A cylinder beside a slotted rail needs an anchor that slides with it when the operator changes the tool's width. The rail is 80 high, with two slots 20 above and below its mid-height for M8 screws.

The anchor stands on the rail's outer face and offers a second face square to the rail. A cylinder bracket bolts there with four M6 screws, at 34.5 and 66.5 from the rail and 20 above and below mid-height. The cylinder's line runs 50.5 from the rail, parallel to it within a few degrees. It pushes back on the anchor with 1,178 N and pulls with 990.

All screws must be reachable with a straight key after the anchor is in place. Indoor, dusty. Eighty a year.

The push acts 50.5 mm off the rail, so it tips the anchor with 1,178 x 0.0505 = 59 N m. A long foot keeps the screws' share small. With an 80 mm leg and M8 holes 22 and 62 from the corner, each front screw takes about 470 N.

A plain angle would flex at its corner. I use a slice of hollow triangular corner profile in 6063: two 8 mm legs closed by a 4 mm sloping web. Each is sawn 76 long, so it stays within the rail's height, and anodised.

The web would hide the rail screws. Two slots, 82 x 16, are milled through it at the height of the two screw rows, and a key goes straight in.

The foot has four 9 mm holes on a 40 x 40 grid. The other leg has four M6 threads through its 8 mm, where the bracket sits.

The part in CadQuery (millimetres):

```python
"""Gusset. A slice of hollow corner profile: the leg along x lies on the rail, the leg along y takes the pivot bracket."""

import math
import cadquery as cq

PROFILE_W = 40
GRID = 20  # the rail's mid-height to each of its two slots
RAIL_Y = 115
RAIL_OUT = RAIL_Y + PROFILE_W / 2
DRIVE_Y = -185.5
GUSSET = 80
GUSSET_H = 76
GUSSET_LEG = 8
GUSSET_TIP = 6
GUSSET_WEB = 4
GUSSET_PITCH = 2 * GRID
GUSSET_HOLES = (22, 22 + GUSSET_PITCH)
GUSSET_WINDOW = (82, 16)  # way in for the screws
BRACKET_HOLES = [(y, z) for y in (-16, 16) for z in (-GRID, GRID)]
GUSSET_MIDDLE = (GUSSET + GUSSET_TIP) / 2
GUSSET_TAPS = [(-DRIVE_Y - RAIL_OUT + y, z) for y, z in BRACKET_HOLES]
GUSSET_TAP_TO = GUSSET_LEG + 2.5
CLEARANCE = {3: 3.4, 4: 4.5, 5: 5.5, 6: 6.6, 8: 9, 10: 11}

inside = GUSSET + GUSSET_TIP - GUSSET_WEB * math.sqrt(2) - GUSSET_LEG
profile = (
    cq.Workplane("XY", origin=(0, 0, -GUSSET_H / 2))
    .polyline([(0, 0), (GUSSET, 0), (GUSSET, GUSSET_TIP), (GUSSET_TIP, GUSSET), (0, GUSSET)])
    .close()
    .polyline([(GUSSET_LEG, GUSSET_LEG), (inside, GUSSET_LEG), (GUSSET_LEG, inside)])
    .close()
    .extrude(GUSSET_H)
    .edges("|Z")
    .fillet(1)
)

windows = (
    cq.Workplane(cq.Plane((GUSSET_MIDDLE, GUSSET_MIDDLE, 0), xDir=(-1, 1, 0), normal=(1, 1, 0)))
    .pushPoints([(0, GRID), (0, -GRID)])
    .slot2D(*GUSSET_WINDOW)
    .extrude(-GUSSET_WEB - 0.5)
)
rail_holes = (
    cq.Workplane("XZ")
    .pushPoints([(x, z) for x in GUSSET_HOLES for z in (-GRID, GRID)])
    .circle(CLEARANCE[8] / 2)
    .extrude(-GUSSET_LEG - 0.5)
)
taps = cq.Workplane("YZ").pushPoints(GUSSET_TAPS).circle(6 / 2).extrude(GUSSET_TAP_TO)  # M6

result = profile.cut(windows).cut(rail_holes).cut(taps)
```
